- Half of a hollow link between a toy turret's arm and its gun head; 50,000 a year.
- Datum: tilt axis on the parting plane; x toward the elbow axis at 81.5, z outward.
- Both ends turn on 18 mm trunnions whose tips are at z 16.
- Fork faces at z 21.4, their thrust rings (radius 22) at z 21.3. Their stop lugs (radius 17.5, 3.6 wide) reach in to z 21.5 from a wall at z 25.
- Fork lips stand 28.2 from each axis. The gap must stay under 5 and pass wires 2.5 deep.
- Gearbox inside: screws at (45.4, 17.8) and (58.3, 19.2), face at z 8.1.
- Click ring round the elbow: four notches of 3 radius, on an 18.9 radius at 10, 105, 190 and 285 degrees; it slides between z 10.2 and 13.6; up to 1.7 N m.
- Eleven 1.2 mm wires enter at the elbow; six leave at the tilt end.
- Stops: 4.2 N m at the elbow.

Shell, bearings, stops and gearbox mounts come out of one ABS moulding with 2 mm walls, drawn square to the parting plane.

**Ends.** Round barrels of 24 mm radius keep the gap to the fork lips at 4.2 mm wherever the lips face them. Plain bores of 18.4 mm run on the trunnions. The flat side is at z 21, 0.3 mm inside the fork's thrust rings.

**Stops.** An arc lug at each end rises to z 24.5 and overlaps the fork's lugs by 3 mm. At the elbow, 4.2/0.0175 = 240 N on 3.6 × 3 mm is 22 MPa, about half of what ABS bears.

**Click ring.** Two screw bosses and two short posts, all 5.4 mm at the parting plane or in line with that taper, fill the ring's notches. At 1.7 N m each takes about 22 N. Two of the screws that close the link thus need no bosses of their own.

**Wires.** A window in each barrel lets them through, and a pair of ribs 2.3 mm apart grips the six that go on to the head.

The model, in build123d:

```python
"""Near link shell."""

import math
from functools import cache
from build123d import *

WALL = 2.0  # outer shells
SKIN_DRAFT, DRAFT, SHUT_OFF = 1.0, 0.6, 3  # degrees: faces that show; ribs, bosses and bores; edges of openings
LIP, LIP_HEIGHT, LIP_PLAY = 0.9, 1.2, 0.2  # tongue along each seam
RIB = 1.3
RELIEF = 0.7  # depth of grooves and panels in the skin
SCREW_SHORT = 8
PILOT, CLEARANCE_HOLE, BOSS = 2.1, 2.9, 5.4
WELL, WELL_BOSS, WELL_FLOOR = 5.6, 8.4, 1.8
LINK_LENGTH = 81.5
WIRE_GRIP, WIRE_GRIP_TIP = 2.3, 9.9  # a slot that pinches two wires side by side
RUNNING_PLAY = 0.4
LINK_HALF, BARREL_R = 21, 24
LINK_BEAM = [(0, -23), (LINK_LENGTH, -23), (LINK_LENGTH + 12, 20), (LINK_LENGTH, 29), (17, 27.5), (-3, 23.5)]
LINK_PANEL = [(22, 6), (41, -9), (58, -9.4), (58, 10), (64, 17.5), (64, 21.5), (22, 20.5)]
KEY_R, KEY_ANGLES, KEY_TIP = 18.9, (10, 105), 9.5  # two screw bosses, and a short boss opposite each, key the detent ring
TILT_BOX_Z, TILT_BOX_TURN = -15.5, 6
TRUNNION_D, TRUNNION_TIP = 18, 16
STOP_R, STOP_WIDTH, STOP_ARC, STOP_HEIGHT = 17.5, 3.6, 40, 3.5  # a pair of stops bears 8 N m: a hand's 30 N on the nose
DETENT_FACE = 13.6
DETENT_THICK = 2.3
ELBOW_SPRING = dict(wire=1.5, outer=15, active_coils=6, free_length=39, fitted_length=25)


def polar(radius, angle, centre=(0, 0)):
    return centre[0] + radius * math.cos(math.radians(angle)), centre[1] + radius * math.sin(math.radians(angle))


BOX_TOP = 23.6
BOX_EARS = [(47, 13), (60, 13)]
CHEEK_HALF = 38


def lean(height, draft=DRAFT):
    return abs(height) * math.tan(math.radians(draft))


def peg(at, d, z0, z1):
    """A short round without draft."""
    return Solid.make_cylinder(d / 2, abs(z1 - z0), Plane((at[0], at[1], min(z0, z1))))


def post(at, d, tip, root, draft=DRAFT):
    """A drafted boss, or the hole that a core pin leaves."""
    plane = Plane((at[0], at[1], tip), x_dir=(1, 0, 0), z_dir=(0, 0, root - tip))
    return Solid.make_cone(d / 2, d / 2 + lean(root - tip, draft), abs(root - tip), plane)


def pilot(at, mouth, floor):
    """The hole for a thread-forming screw, at its size halfway along the grip."""
    return post(at, PILOT - 2 * lean(abs(floor - mouth) - SCREW_SHORT / 2), floor, mouth)


def prism(outline, tip, root, grow=0.0, draft=DRAFT):
    """A drafted extrusion of a polygon."""
    with BuildSketch() as profile:
        Polygon(*outline, align=None)
        offset(amount=grow + lean(root - tip, draft), kind=Kind.INTERSECTION)
    face = profile.face() if profile.face().normal_at().Z > 0 else -profile.face()
    solid = Solid.extrude_taper(face, (0, 0, abs(root - tip)), draft)
    return (solid if tip > root else solid.mirror(Plane.XY)).moved(Pos(0, 0, root))


def rectangle(x0, x1, y0, y1):
    return [(x0, y0), (x1, y0), (x1, y1), (x0, y1)]


def block(x0, x1, y0, y1, tip, root, grow=0.0, draft=DRAFT):
    return prism(rectangle(x0, x1, y0, y1), tip, root, grow, draft)


def arc_wall(centre, radius, width, angle, arc, tip, root):
    """A drafted wall along an arc whose middle lies at angle."""
    half, grow = width / 2, lean(root - tip)
    ring = turned([(radius - half, tip), (radius + half, tip), (radius + half + grow, root), (radius - half - grow, root)])
    wedge = prism([(0, 0), polar(2 * radius, 180 - arc / 2), polar(2 * radius, 180 + arc / 2)], tip, root, -grow / 2)
    return (ring & wedge).solid().moved(Pos(*centre) * Rot(0, 0, angle + 180))


def turned(profile):
    """A solid of revolution about z, from (radius, z)."""
    return Solid.revolve(Face(Wire.make_polygon([(r, 0, z) for r, z in profile])), 360, Axis.Z)


def joined(*solids):
    return Part() + [s for solid in solids for s in solid.solids()]


def facet(outline, height, bevels=None, inset=0.0, base=0):
    """A drafted, bevelled lobe of a shell. bevels: for an edge of the outline, the height where its bevel starts and how far it leans in."""
    with BuildPart() as lobe:
        with BuildSketch(Plane.XY.offset(base)):
            Polygon(*outline, align=None)
            if inset:
                offset(amount=-inset, kind=Kind.INTERSECTION)
        extrude(amount=height - inset - base, taper=SKIN_DRAFT)
        for edge, (start, run) in (bevels or {}).items():
            a, b = Vector(*outline[edge]), Vector(*outline[(edge + 1) % len(outline)])
            outward = (b - a).normalized().cross(Vector(0, 0, 1))
            normal = (outward * (height - start) + Vector(0, 0, run)).normalized()
            origin = a + Vector(0, 0, start) - outward * lean(start - base, SKIN_DRAFT) - normal * inset
            split(bisect_by=Plane(origin, z_dir=normal), keep=Keep.BOTTOM)
    return lobe.part


def barrel(at, radius, height, inset):
    return post(at, 2 * (radius - inset - lean(height - inset, SKIN_DRAFT)), height - inset, 0, SKIN_DRAFT)


def seam(skin, outer, inner, z0, z1):
    """A band along a shell's parting line between two insets: its tongue or its groove."""
    rim = lambda inset: skin(inset).faces().filter_by(Plane.XY).sort_by(Axis.Z)[0]
    return joined(*[Solid.extrude(face, (0, 0, z1 - z0)).moved(Pos(0, 0, z0 - face.center().Z)) for face in rim(outer).cut(rim(inner)).faces()])


def tongue(skin, openings=()):
    band = seam(skin, WALL - LIP, WALL, -LIP_HEIGHT, 0)
    return band.cut(*openings) if openings else band


def groove(skin):
    return seam(skin, WALL - LIP - LIP_PLAY, WALL + LIP_PLAY, -LIP_HEIGHT - LIP_PLAY, LIP_HEIGHT + LIP_PLAY)


def within(skin, *features):
    """Ribs and bosses, ended inside the wall of a shell."""
    return [s for feature in features for s in (feature & skin(LIP)).solids()]


def screw_bosses(skin, screws):
    return within(skin, *[post(s, BOSS, s[2], CHEEK_HALF) for s in screws])


def tie(skin, screw, angle):
    """A web from a boss to the wall beside it."""
    return within(skin, block(0, 7, -2.3, 2.3, screw[2] + 0.3, CHEEK_HALF).moved(Pos(*screw[:2]) * Rot(0, 0, angle)))


def wire_grip(skin, at, angle):
    """Two ribs that take the pull of the loom off its solder joints"""
    rib = block(-2, 2, WIRE_GRIP / 2, WIRE_GRIP / 2 + RIB, WIRE_GRIP_TIP, CHEEK_HALF)
    return within(skin, *[rib.moved(Pos(*at) * Rot(0, 0, angle + turn)) for turn in (0, 180)])


def pilots(skin, screws):
    return [pilot(s, s[2], s[2] + 23) & skin(WALL) for s in screws]


def well_bosses(skin, screws):
    """The far shell's tubes that sink each screw; they reach past the parting to the near shell's bosses."""
    tubes = [post(s, WELL_BOSS, -s[2], CHEEK_HALF) for s in screws]
    past = skin(WALL + LIP_PLAY).mirror(Plane.XY)
    return within(skin, *tubes) + [part for s, tube in zip(screws, tubes) if s[2] for part in (tube & past).solids()]


def wells(screws):
    return [hole for s in screws for hole in (post(s, WELL, WELL_FLOOR - s[2], CHEEK_HALF + 2), peg(s, CLEARANCE_HOLE, -s[2] - 1, WELL_FLOOR - s[2]))]


LINK_END = (LINK_LENGTH, 0)
LINK_SCREWS = [(50, -17.2, 0)] + [(*polar(KEY_R, a, LINK_END), 0) for a in KEY_ANGLES]
KEY_POSTS = [(*polar(KEY_R, a + 180, LINK_END), KEY_TIP) for a in KEY_ANGLES]
TILT_BOX = Pos(0, 0, TILT_BOX_Z) * Rot(0, 0, TILT_BOX_TURN)
SPRING_FLOOR = DETENT_FACE - DETENT_THICK - ELBOW_SPRING["fitted_length"]


@cache
def link_skin(inset=0.0):
    return joined(facet(LINK_BEAM, LINK_HALF, {0: (18, 10), 3: (17, 5.5)}, inset), barrel((0, 0), BARREL_R, LINK_HALF, inset), barrel(LINK_END, BARREL_R, LINK_HALF, inset))


def link_openings(near):
    """Windows for the wires in both barrels"""
    sector = lambda centre, a0, a1: [polar(19, a0, centre), polar(29, a0, centre), polar(29, a1, centre), polar(19, a1, centre)]
    return [prism(sector(LINK_END, 282, 318), 5, -2, draft=SHUT_OFF)] + [prism(sector((0, 0), 178, 216), 15, -2, draft=SHUT_OFF)] * near


def link_bores(near, grow=0.0):
    floor = lambda centre: TRUNNION_TIP - 0.3 if centre == LINK_END and not near else TRUNNION_TIP
    return [post(centre, TRUNNION_D + RUNNING_PLAY + 2 * grow, floor(centre), LINK_HALF + 1) for centre in ((0, 0), LINK_END)]


near = True

wall, bearing = LINK_HALF - WALL + 0.5, TRUNNION_D + RUNNING_PLAY + 2 * WALL
ears = [tuple((TILT_BOX * Pos(*ear)).position)[:2] for ear in BOX_EARS]
with BuildPart() as shell:
    add(link_skin())
    add([link_skin(WALL), *link_openings(near)], mode=Mode.SUBTRACT)
    # sunk side panel, and three dashes on the upper bevel
    with BuildSketch(Plane.XY.offset(LINK_HALF)):
        Polygon(*LINK_PANEL, align=None)
    extrude(amount=-RELIEF, mode=Mode.SUBTRACT)
    add([block(x, x + 5, 25.2, 26.6, 15, LINK_HALF) - link_skin(RELIEF) for x in (31, 42, 53)], mode=Mode.SUBTRACT)
    # bearings of the trunnions, and the lugs that meet those of the forks
    add([post((0, 0), bearing, TRUNNION_TIP, wall), post(LINK_END, bearing, TRUNNION_TIP if near else -SPRING_FLOOR, wall)])
    add(link_bores(near), mode=Mode.SUBTRACT)
    add([arc_wall(centre, STOP_R, STOP_WIDTH, angle, STOP_ARC, LINK_HALF + STOP_HEIGHT, LINK_HALF - 0.5) for centre, angle in (((0, 0), 0), (LINK_END, 180))])
    if near:
        add([tongue(link_skin, link_openings(near)), *screw_bosses(link_skin, LINK_SCREWS), *tie(link_skin, LINK_SCREWS[0], -90), *tie(link_skin, LINK_SCREWS[1], KEY_ANGLES[0])])
        add(within(link_skin, *[post(at, BOSS, TILT_BOX_Z + BOX_TOP, wall) for at in ears]))
        add(within(link_skin, *[post(at, BOSS + 2 * lean(KEY_TIP), KEY_TIP, wall) for at in KEY_POSTS]) + tie(link_skin, KEY_POSTS[1], KEY_ANGLES[1] + 180))
        add(wire_grip(link_skin, (43, -11.45), 4))
        add(pilots(link_skin, LINK_SCREWS + KEY_POSTS + [(*at, TILT_BOX_Z + BOX_TOP) for at in ears]), mode=Mode.SUBTRACT)
    else:
        add(well_bosses(link_skin, LINK_SCREWS))
        add(peg(LINK_END, 11.4, -SPRING_FLOOR - 2.5, -SPRING_FLOOR) - peg(LINK_END, 8.4, 0, wall))  # centres the spring
        add([block(x, x + RIB, -5, 12, -TILT_BOX_Z, wall) for x in (22, 50)])  # carry the gearcase
        add([groove(link_skin), *wells(LINK_SCREWS)], mode=Mode.SUBTRACT)
        mirror(about=Plane.XY, mode=Mode.REPLACE)

result = shell.part
```
